- Closes the back of a robot vacuum's fan housing, holds the motor and mounts the fan on the chassis.
- Datum: the motor's axis and front face; z forward, x sideways, y up.
- Motor: 27.7 mm across, 32.6 long; 10 mm boss, 1.8 high; two M2.5 threads at x = ±8.
- Impeller: hub from z = 2.6, back disc from 4.6.
- Housing: open rear face at z = -8. Its spiral grows from 25.3 mm inside radius at -14 degrees to 30.3 at 270, then runs straight to an outlet at x = 32; its wall adds 1.9 mm. Screw bosses at (27, 12.5), (-28.5, 13.5), (-21, -26.5).
- Chassis: two tower tops at x = ±24, y = -1.5, z = -17.1. Housing and chassis take 2.6 mm tapping screws.
- Load: 58 g motor, 0.014 N m, about 860 Pa.
- 60,000 a year.

The motor's face lies 8 mm ahead of the housing's open end, so a flat plate cannot hold it. I give the 2 mm plate a cup that reaches forward into the spiral. The motor enters from behind into a 28.4 mm bore, and the air runs round the cup. This uses 8 mm of the motor's length twice and keeps the fan short.

The cup's front wall is 2 mm thick, with a 10.1 mm hole that centres the motor's boss. The heads of the two motor screws stay under the impeller's disc.

The plate's edge follows the housing's outside, with three ears for its screws.

Two feet, 8 mm wide, reach back onto the towers, behind the spiral and out of the outlet's jet. Their screw slots are open at the rear, so the mould forms them along its opening direction without slides. ABS is ample for these loads.

CAD program (build123d, mm):

```python
"""Fan plate. It closes the scroll, holds the motor in a cup, and stands on two feet."""

import math
from build123d import *

WALL, THIN, DRAFT = 2.0, 1.6, 0.7
CLEAR = 2.9
LEAD_IN = 0.3
FAN_X = -104.9
FAN_Z = 43.5
FAN_BACK = -8
FAN_L = 16.7
SCROLL, TONGUE, OUTLET = (25.3, 30.3), -6, 32  # radii inside, at the tongue and at the outlet, which is 23 x 24
FAN_SCREWS, FAN_FEET, FAN_FOOT_Z = [(27, 12.5), (-28.5, 13.5), (-21, -26.5)], [(-122, 24), (-122, -24)], 42  # the feet are behind the scroll, out of its jet
FAN_MOTOR = (27.7, 32.6)
FAN_BOSS = 10
FAN_SCREW = 8
CUT, SIDES = Mode.SUBTRACT, (1, -1)  # left and right


def polar(r, bearing, x=0, y=0):
    return x + r * math.cos(math.radians(bearing)), y + r * math.sin(math.radians(bearing))


def lean(height, draft=DRAFT):
    return abs(height) * math.tan(math.radians(draft))


def pin(at, d, z0, z1):
    """A plain round pin or hole."""
    return Solid.make_cylinder(d / 2, abs(z1 - z0), Plane((*at, min(z0, z1))))


def bore(at, d, mouth, end, taper=0.0):
    """A round hole with a lead-in at its mouth."""
    way = math.copysign(1, end - mouth)
    side = [(0, mouth), (d / 2 + LEAD_IN, mouth), (d / 2, mouth + way * LEAD_IN), (d / 2 - taper, end), (0, end)]
    return Solid.revolve(Face(Wire.make_polygon([(at[0] + r, at[1], z) for r, z in side])), 360, Axis((*at, 0), (0, 0, 1)))


def post(at, d, root, tip):
    """A drafted round boss or core, d across at its tip."""
    return Solid.make_cone(d / 2 + lean(tip - root), d / 2, abs(tip - root), Plane((*at, root), x_dir=(1, 0, 0), z_dir=(0, 0, tip - root)))


def block(x0, x1, y0, y1, root, tip, r=0.0):
    """A drafted rib, pad or core with corners of radius r, of these sizes at its tip."""
    def outline(z, grow):
        w, h = abs(x1 - x0) + 2 * grow, abs(y1 - y0) + 2 * grow
        face = Face.make_rect(w, h, Plane(((x0 + x1) / 2, (y0 + y1) / 2, z)))
        return (face.fillet_2d(r + grow, face.vertices()) if r else face).outer_wire()
    return Solid.make_loft([outline(root, lean(tip - root)), outline(tip, 0)], ruled=True)


def hull(circles, z, grow=0.0):
    """The belt round circles (x, y, r), which are listed anticlockwise."""
    ways = [math.degrees(math.atan2(b[1] - a[1], b[0] - a[0]) - math.acos((a[2] - b[2]) / math.dist(a[:2], b[:2]))) for a, b in zip(circles, circles[1:] + circles[:1])]
    on = lambda c, way: (*polar(c[2] + grow, way, c[0], c[1]), z)
    edges = []
    for k, c in enumerate(circles):
        come, go = ways[k - 1], ways[k - 1] + (ways[k] - ways[k - 1]) % 360
        edges += [Edge.make_three_point_arc(on(c, come), on(c, (come + go) / 2), on(c, go)), Edge.make_line(on(c, go), on(circles[(k + 1) % len(circles)], go))]
    return Wire(edges)


def notch(width, z, depth):
    """A U that is open above, cut along x through a wall at the origin."""
    return Solid.extrude(Face(Plane.YZ.offset(-depth / 2) * hull([(0, z, width / 2), (0, z + 50, width / 2 + lean(50))], 0)), (depth, 0, 0))


def slab(circles, z0, z1, grow=0.0):
    return Solid.extrude(Face(hull(circles, z0, grow)), (0, 0, z1 - z0))


FAN_LEAN = lean(FAN_L - FAN_BACK)


def scroll(z, grow, end=OUTLET):
    """A spiral of four arcs from the tongue round to the outlet; it opens slowly at the top, where the shell is near."""
    y, foot = TONGUE + grow, -SCROLL[1] - grow
    start = math.degrees(math.asin(y / (SCROLL[0] + grow)))
    bearings = [start, (start + 60) / 2, *range(60, 271, 35)]
    on = [(*polar(SCROLL[0] + grow + (SCROLL[1] - SCROLL[0]) * (k / 8) ** 2, bearing), z) for k, bearing in enumerate(bearings)]
    return Wire([*[Edge.make_three_point_arc(*on[k:k + 3]) for k in (0, 2, 4, 6)], *Wire.make_polygon([on[8], (end, foot, z), (end, y, z), on[0]], close=False).edges()])


back, y, screw, cup = FAN_BACK - WALL, FAN_FOOT_Z - FAN_Z, FAN_FEET[0][0] - FAN_X, FAN_MOTOR[0] + 0.7
with BuildPart() as plate:
    add([Solid.extrude(Face(scroll(back, THIN + FAN_LEAN)), (0, 0, WALL))] + [slab([(*p, 3.2), (0.7 * p[0], 0.7 * p[1], 5)], back, FAN_BACK) for p in FAN_SCREWS])
    add([post((0, 0), cup + 2 * THIN, FAN_BACK, WALL)] + [block(side - 4, side + 4, y + 0.04, y + WALL - 0.04, back, screw - 4) for x, side in FAN_FEET])
    add([post((0, 0), cup, back, 0), bore((0, 0), FAN_BOSS + 0.1, 0, WALL)] + [pin(p, CLEAR, back, WALL) for p in FAN_SCREWS + [(s * FAN_SCREW, 0) for s in SIDES]], mode=CUT)
    add([notch(CLEAR, -screw, 4).moved(Pos(side, y + 1) * Rot(180, 0, 90)) for x, side in FAN_FEET], mode=CUT)

result = plate.part
```
